This is the tail of a crop-spraying drone, 3,000 a year. It holds the battery and carries two arms and two legs, outdoors and wet. Datum: centreline x, y forward, z from the ground, in mm.

- Battery 67 × 124 × 233, 2.6 kg, centred at y −134, bottom at z 153; lifts straight out. Foam pads at z 290 need 2.7 a side. Landing: 6.5 g.
- Rails 25 × 50 at x ±99 end at y −104 on z 255; M4 at x ±94, y −75 and −96.
- Arm tubes, 35 across flats: level at z 282, 24° rearward of square, through (±124, −170), in 43.5 bores; M4 at (±110.4, −164.1), (±73.8, −147.9). Each lifts 118 N, 409 beyond its outer bolt.
- Legs below z 252: four M4, 20 × 40, round (±90, −156), the 20 side turned 57.7° rearward of square.
- Sheet brace at z 305, clamped by the arm and rail bolts too, ties the arms across: M3 at (±43.5, −97 and −196). Its front tie lies in the front wall's rim.
- Cover at z 308: M3 at (±94, −192), (±41.5, −83), (±33, −232). Its foam gasket is squeezed to 1.3 on the rim.
- Power socket at z 308: M3 at (±17, −226).
- Tail lamp: its lens slides down into the tail wall, 30 wide at the rim, 20 at its foot, 21 high.
- Spray hoses: one grommet on each side, in a hole 12 across in the floor at (±54, −130.9).

The battery reaches 99 mm below the leg mounts, so the tub needs a deep well. I mould tub and well as one piece in PA6-GF30. A separate well would need a joint that carries 2.6 × 9.81 × 6.5 = 166 N at every hard landing.

The well is 69 × 126 mm inside at its floor and opens upward at 0.7°. That lets the core out, and at z 290 it leaves 2.7 mm a side for the pads. Below the tub's floor its walls are 2.8 mm. Three gussets on each long side and three at the rear tie it to the tub's underside. Three slots in its floor let rain out.

The tub's own floor drains at (±62, −76). Behind the arms, the ribs beside the tubes dam the tail up to z 268, and with those drains alone water would stand 13 mm deep there. So the tail has a 3 mm drain of its own on each side, at (±50, −210).

Arm bolts sit in 10.5 mm bosses on cross ribs, since 118 N at 409 mm puts a 1.2 kN couple on a 40 mm bolt pitch. The slanted arm bores are cut after moulding, because they lie across the draw.

The tall screw bosses are cored from both ends to keep their walls even. The tail has a notch in its rim.

The part in build123d (millimetres):

```python
"""Rear tub."""

import functools
from math import atan2, cos, degrees, hypot, radians, sin, tan
from build123d import *

ROTOR_X, ROTOR_Y = 484, 330.5
ARM_Z, ARM_ANGLE, ARM_REACH = 282, 24, 303  # height of the tubes; off the cross line; hinge to rotor
CORNERS = [(1, 1), (-1, 1), (-1, -1), (1, -1)]  # front right, front left, rear left, rear right
DRAFT = 1
M4 = 4.5
FLOOR_Z, DECK_Z, TUB_WALL, BAY_Y = 252, 308, 3, 64
REAR_PLAN = [(116, -BAY_Y), (117, -113), (135, -144), (110, -199), (88, -207), (85, -213), (39, -244), (33, -257)]
TAIL_Y, TAIL_CHIN = -257, [(-257, 275), (-232, FLOOR_Z)]
WELL_Y, WELL_W, WELL_L, WELL_Z, WELL_DRAFT = -134, 69, 126, 150, 0.7  # inside, at its floor; WELL_Z is the floor's underside
WELL_SIDE_RIBS, WELL_END_RIBS, WELL_RIB_Z = (-110, -150, -190), (-24, 0, 24), 183
PORT_BORE = 43.5
PORT_END = -98
PORT_FACE = {1: -84, -1: -91}  # along the arm from the hinge, front and rear
RIB, CHEEK_Z, COVER_BOSS = 2, 268, 7  # ribs and bosses inside the tubs
INSERT_M3, INSERT_M4 = (4, 5), (5, 8)  # across, long
REAR_SCREWS = [(94, -192, DECK_Z), (41.5, -83, DECK_Z), (33, -232, DECK_Z)]
HOSE_ENTRY, HOSE_SIDE, GROMMET_HOLE = -171, -7.5, 12  # ways through the floor
DRAIN, DRAIN_D = (62, 76), 3
TAIL_DRAIN = (50, -210)  # the arms' cheeks dam the tail, so it has drains of its own
LAMP_W, LAMP_FOOT_W, LAMP_H = 30, 20, 21
GASKET_GAP = 1.3
TIE_REBATE = (128, 5, -67.9)  # in the tub's front wall, for the front tie of the sheet brace: wide, long, y
BRACE_SCREWS, BRACE_BOSS = [(43.5, 97), (43.5, 196)], 9.6  # they hold the well's mouth in the sheet brace; y counts rearward here
RAIL_X = 99
RAIL_W = 25
RAIL_H = 50
RAIL_L = 208
RAIL_BOLT_X, RAIL_BOLTS_Y = 94, (75, 96)
NOTCH_GAP = 1.2  # beside each rail in the tubs' walls, filled by a foam strip
SOCKET_SCREW = (17, -226)
ROOT_AF = 35
ROOT_FROM = -154
ROOT_BOLTS = (-106, -146)
SKID_X = 206
SKID_RAKE = 35
LEG_X = 90
LEG_Y = 156
LEG_SCREW = (10, 20)
FOAM_D = 34
HINGE_X = ROTOR_X - ARM_REACH * cos(radians(ARM_ANGLE))
HINGE_Y = ROTOR_Y - ARM_REACH * sin(radians(ARM_ANGLE))
FLOOR_TOP = FLOOR_Z + TUB_WALL
SKID_LEAN = atan2(SKID_X - LEG_X, FLOOR_Z - FOAM_D / 2)
LEG_WAY = Vector(sin(SKID_LEAN), tan(radians(SKID_RAKE)), -cos(SKID_LEAN)).normalized()
RAIL_TOP = FLOOR_TOP + RAIL_H
RIM_Z = DECK_Z - GASKET_GAP
NOTCH_W = RAIL_W + 2 * NOTCH_GAP
CUT = Mode.SUBTRACT


def arm_place(sx, sy):
    """On the tube's axis at the hinge, x outward."""
    return Pos(sx * HINGE_X, sy * HINGE_Y, ARM_Z) * Rot(0, 0, degrees(atan2(sy * sin(radians(ARM_ANGLE)), sx * cos(radians(ARM_ANGLE)))))


def leg_place(sx, sy):
    """Under the tub where the leg's axis meets it, x the way the leg leans."""
    return Pos(sx * LEG_X, sy * LEG_Y, FLOOR_Z) * Rot(0, 0, degrees(atan2(sy * LEG_WAY.Y, sx * LEG_WAY.X)))


def at(place, x=0, y=0, z=0):
    return tuple((place * Pos(x, y, z)).position)


def four(x, y):
    return [(sx * x, sy * y) for sx, sy in CORNERS]


def both(half):
    """A whole outline from its right half."""
    return list(half) + [(-x, y) for x, y in reversed(half) if x]


def setback(points, by):
    """The outline with each side moved inward: by one distance, or by one for each side."""
    count = len(points)
    by = by if isinstance(by, list) else [by] * count
    sides = list(zip(points, points[1:] + points[:1]))
    turn = 1 if sum(a[0] * b[1] - b[0] * a[1] for a, b in sides) > 0 else -1
    lines = []
    for (a, b), d in zip(sides, by):
        long = hypot(b[0] - a[0], b[1] - a[1])
        nx, ny = turn * (a[1] - b[1]) / long, turn * (b[0] - a[0]) / long
        lines.append((nx, ny, nx * a[0] + ny * a[1] + d))
    return [((c * e - f * b) / (a * e - d * b), (a * f - d * c) / (a * e - d * b)) for (a, b, c), (d, e, f) in zip(lines[-1:] + lines, lines)]


def stack(levels, plane=Plane.XY):
    """A flat-sided loft through (height, outline)."""
    return Solid.make_loft([Wire.make_polygon([plane.from_local_coords((x, y, z)) for x, y in points]) for z, points in levels], ruled=True)


def prism(points, z0, z1, draft=DRAFT, plane=Plane.XY):
    """An outline at z0, drawn to z1 and narrowing on the way."""
    return stack([(z0, points), (z1, setback(points, abs(z1 - z0) * tan(radians(draft))))], plane)


def oblong(w, l, x=0, y=0, corner=0):
    if corner:
        return [(x + a, y + b) for a, b in both([(w / 2 - corner, l / 2), (w / 2, l / 2 - corner), (w / 2, corner - l / 2), (w / 2 - corner, -l / 2)])]
    return [(x + a, y + b) for a, b in four(w / 2, l / 2)]


def peg(start, way, d, length, draft=0):
    """A round boss or hole from start along way, narrowing by draft."""
    plane = Plane(start, z_dir=way)
    return Solid.make_cone(d / 2, d / 2 - length * tan(radians(draft)), length, plane) if draft else Solid.make_cylinder(d / 2, length, plane)


def post(x, y, z0, z1, d, draft=DRAFT):
    return peg((x, y, z0), (0, 0, z1 - z0), d, abs(z1 - z0), draft)


def rib(a, b, z0, z1, thick=RIB):
    """An upright rib from a to b, of that thickness at its free edge."""
    way = (Vector(b) - Vector(a)).normalized()
    side = Vector(-way.Y, way.X) * (thick / 2)
    return prism([(p.X, p.Y) for p in (Vector(a) + side, Vector(b) + side, Vector(b) - side, Vector(a) - side)], z1, z0, -0.6)


def faceted(facets, inside, inset=0, sides=(1, -1), low=200):
    """The convex body behind the facets and their mirror images, above the height low."""
    body = Solid.make_box(600, 900, 600 - low, Plane((-300, -450, low)))
    for corners in facets:
        for side in sides:
            a, b, c = (Vector(side * x, y, z) for x, y, z in corners)
            out = (b - a).cross(c - a).normalized()
            out *= 1 if out.dot(a - Vector(inside)) > 0 else -1
            if max(out.dot(Vector(v) - a) for v in body.vertices()) > 1e-4 - inset:
                body = body.split(Plane(a - out * inset, z_dir=out), Keep.BOTTOM)
    return body


def other_side(shape):
    return shape.mirror(Plane.YZ)


def rear_hull(inset=0, floor=FLOOR_Z, top=DECK_Z):
    plan = setback(both(REAR_PLAN), inset)
    (y0, z0), (y1, z1) = TAIL_CHIN
    return prism(plan, DECK_Z, floor).fuse(*([prism(plan, DECK_Z, top, -DRAFT)] if top > DECK_Z else [])).clean() & faceted(
        [((0, y0, z0), (50, y0, z0), (0, y1, z1))], (0, 0, 300), inset, (1,))


def well(grow, z0, z1):
    """The inside of the battery well between two heights, grown all round."""
    plan = setback(oblong(WELL_W, WELL_L, y=WELL_Y), -grow - (z0 - WELL_Z - TUB_WALL) * tan(radians(WELL_DRAFT)))
    return prism(plan, z0, z1, -WELL_DRAFT)


def port_bores(sy):
    return [arm_place(sx, sy) * peg((PORT_FACE[sy], 0, 0), (-1, 0, 0), PORT_BORE, PORT_FACE[sy] - PORT_END) for sx in (1, -1)]


def rail_notch(sy, grow=0):
    return prism(oblong(NOTCH_W + 2 * grow, 9, RAIL_X, sy * BAY_Y), FLOOR_TOP - grow, DECK_Z + 1, -0.6)


def lamp_notch(grow=0):
    return prism(lamp_outline(0.1 + grow, 1), -TAIL_Y - 6, -TAIL_Y + 1, 0, Plane.XZ)


def tub_fittings(sy):
    """For the right side: (cheeks, saddles and bosses; bores). sy is -1 for this tub, at the rear."""
    arm, leg = arm_place(1, sy), leg_place(1, sy)
    seat = ARM_Z - ROOT_AF / 2
    flat = lambda x, y: at(arm, x, y)[:2]
    inner = -228 if sy > 0 else -192
    solid = [rib(flat(-70, side * (ROOT_AF / 2 + 1.6)), flat(inner, side * (ROOT_AF / 2 + 1.6)), FLOOR_Z + 1, CHEEK_Z, 2.4) for side in (1, -1)]
    solid += [rib(flat(s, -19), flat(s, 19), FLOOR_Z + 1, seat - 1) for s in ROOT_BOLTS]
    solid += [post(*flat(s, 0), FLOOR_Z + 1, seat, 10.5) for s in ROOT_BOLTS]
    solid += [rib(flat(ROOT_FROM - 1.3, 0), flat(ROOT_FROM - 1.3, sy * 19), FLOOR_Z + 1, CHEEK_Z - 0.5)]  # the root tube stops here
    solid += [post(*at(leg, x, y)[:2], FLOOR_Z + 1, seat - 0.5, 10) for x, y in four(*LEG_SCREW)]
    solid += [rib((RAIL_X - NOTCH_W / 2 - 1.3, sy * (BAY_Y + 2)), (RAIL_X - NOTCH_W / 2 - 1.3, sy * RAIL_L / 2), FLOOR_Z + 1, CHEEK_Z)]
    bores = [post(*flat(s, 0), seat, seat - INSERT_M4[1] - 1.5, INSERT_M4[0], 0) for s in ROOT_BOLTS]
    bores += [post(*at(leg, x, y)[:2], FLOOR_Z, FLOOR_Z + INSERT_M4[1] + 1.5, INSERT_M4[0], 0) for x, y in four(*LEG_SCREW)]
    bores += [post(RAIL_BOLT_X, sy * y, FLOOR_Z, FLOOR_TOP + 1, M4, 0) for y in RAIL_BOLTS_Y]
    bores += [rail_notch(sy), post(DRAIN[0], sy * DRAIN[1], FLOOR_Z, FLOOR_TOP + 1, DRAIN_D, 0)]
    bores += [post(*flat(HOSE_ENTRY, sy * HOSE_SIDE), FLOOR_Z - 1, FLOOR_TOP + 1, GROMMET_HOLE, 0)]
    return solid, bores


def cover_boss(x, y, z, d=COVER_BOSS):
    return post(x, y, z, FLOOR_Z + 1, d, -0.6)


REAR_BOSSES = [(*spot, COVER_BOSS) for spot in REAR_SCREWS + [(*SOCKET_SCREW, DECK_Z)]] + [(x, -y, RAIL_TOP, BRACE_BOSS) for x, y in BRACE_SCREWS]


@functools.cache
def rear_tub_moulding():
    inside = rear_hull(TUB_WALL / 2, FLOOR_Z + 1)
    fittings, bores = tub_fittings(-1)
    with BuildPart() as tub:
        add(rear_hull())
        # grooves in the chin
        chin = rear_hull(-3, FLOOR_Z - 3) - rear_hull(1.2, FLOOR_Z - 4)
        add([chin & prism(oblong(3.5, 30, x, TAIL_Y + 7), FLOOR_Z - 1, TAIL_CHIN[0][1] + 3) for x in range(-24, 25, 8)], mode=CUT)
        add(rear_hull(TUB_WALL, FLOOR_TOP, DECK_Z + 1), mode=CUT)
        # battery well, with gussets under the tub
        add(well(TUB_WALL - 0.2, WELL_Z, FLOOR_Z + 1))
        add(prism(setback(oblong(WELL_W, WELL_L, y=WELL_Y), -5), FLOOR_Z + 1, DECK_Z, 0.6) & inside)
        for y in WELL_SIDE_RIBS:
            gusset = stack([(WELL_RIB_Z, oblong(2, 1.6, WELL_W / 2 + 1.6, y)), (FLOOR_Z + 1, oblong(14, 3.2, WELL_W / 2 + 9, y))])
            add([gusset, other_side(gusset)])
        for x in WELL_END_RIBS:
            add(stack([(WELL_RIB_Z, oblong(1.6, 2, x, WELL_Y - WELL_L / 2 - 1.6)), (FLOOR_Z + 1, oblong(3.2, 14, x, WELL_Y - WELL_L / 2 - 9))]))
        add(prism(oblong(300, 600), RIM_Z, DECK_Z + 1, 0), mode=CUT)
        add(prism(oblong(*TIE_REBATE[:2], y=TIE_REBATE[2]), RAIL_TOP, DECK_Z, -DRAFT), mode=CUT)
        fittings += [cover_boss(*spot) for spot in REAR_BOSSES]
        fittings += [rib((WELL_W / 2 + 3, y), (x, y), FLOOR_Z + 1, RAIL_TOP, 0.8 * d) for x, y, _, d in REAR_BOSSES if WELL_W / 2 < x < WELL_W / 2 + 10]
        for piece in fittings:
            piece = piece & inside
            add([piece, other_side(piece)])
        add(well(0, WELL_Z + TUB_WALL, DECK_Z + 1), mode=CUT)
        with BuildSketch(Plane.XY.offset(WELL_Z)):
            with Locations([(0, WELL_Y + y) for y in (-36, 0, 36)]):
                SlotOverall(34, 10)
        extrude(amount=TUB_WALL, mode=CUT)
        for x, y, z, _ in REAR_BOSSES:  # the bosses are cored from both ends
            bores += [post(x, y, z + 1, z - 6.5, INSERT_M3[0], 0) + post(x, y, z - 6, z - 21, 3.8, 0.6), post(x, y, FLOOR_Z - 1, z - 25, 5.4, 0.8)]
        bores += [post(*TAIL_DRAIN, FLOOR_Z, FLOOR_TOP + 1, DRAIN_D, 0)]
        add(bores + [other_side(b) for b in bores], mode=CUT)
        add(lamp_notch(), mode=CUT)
    return tub.part


def lamp_outline(grow=0, over=0):
    return both([(LAMP_W / 2 + grow + over * 0.2, RIM_Z + over), (LAMP_FOOT_W / 2 + grow, RIM_Z - LAMP_H)])


with BuildPart() as tub:
    add(rear_tub_moulding())
    add(port_bores(-1), mode=CUT)

result = tub.part
```
